Each side of a six-wheel vehicle chassis is a flat frame with a top and a bottom rail. This part stands between the rails, beside the middle wheel, and keeps them apart.

- The rails' facing sides are 50 mm wide and 320 mm apart. Their long edges are rounded to 4 mm, which leaves 42 mm flat.
- The wheel's axle hangs outboard of the frame. Its worst load puts 1,450 N of compression and a 280 N m bending moment into this part, the moment acting across the rails' width.
- One rail has a 6 mm hole in the middle of the part's seat. Anything the part encloses can drain and vent through it.
- Used outdoors, in rain.
- The rails are weldable structural steel.
- 160 a year.

This is a short strut that mostly bends, and it joins two steel rails, so I use S235 tube welded at both ends. A 50 x 30 section sits flush with the 50 mm rails and puts its deep side across them, where the moment acts. With a 3 mm wall its section modulus is about 5,400 mm³, so 280 N m gives 52 MPa. Compression adds 1,450 N / 431 mm² = 3 MPa. That leaves plenty for the welds. The post's 30 mm sides end over the rails' rounded edges, so the welds there must fill the groove to the full 3 mm wall.

The ends are sawn square to 320 mm, since the rails run past and need no mitre. The open end over the 6 mm hole lets the inside drain and lets gas out during welding, so the post needs no hole of its own. Sawing is the only shaping step.

The part in FreeCAD (millimetres):

```python
"""Middle post."""

import FreeCAD as App
import Part
from FreeCAD import Vector

FRAME_H = 380
RAIL_W, TUBE = 50, 30
TUBE_R = 4
TUBE_WALL = 3
POST_L = FRAME_H - 2 * TUBE


def rounded_bar(w, h, r, length):
    bar = Part.makeBox(length, w, h, Vector(-length / 2, -w / 2, -h / 2))
    long_edges = [e for e in bar.Edges if e.BoundBox.XLength > length / 2]
    return bar.makeFillet(r, long_edges)


outer = rounded_bar(TUBE, RAIL_W, TUBE_R, POST_L)
inner = rounded_bar(TUBE - 2 * TUBE_WALL, RAIL_W - 2 * TUBE_WALL, TUBE_R - TUBE_WALL, POST_L)
post = outer.cut(inner)

result = post
Part.show(result)
```
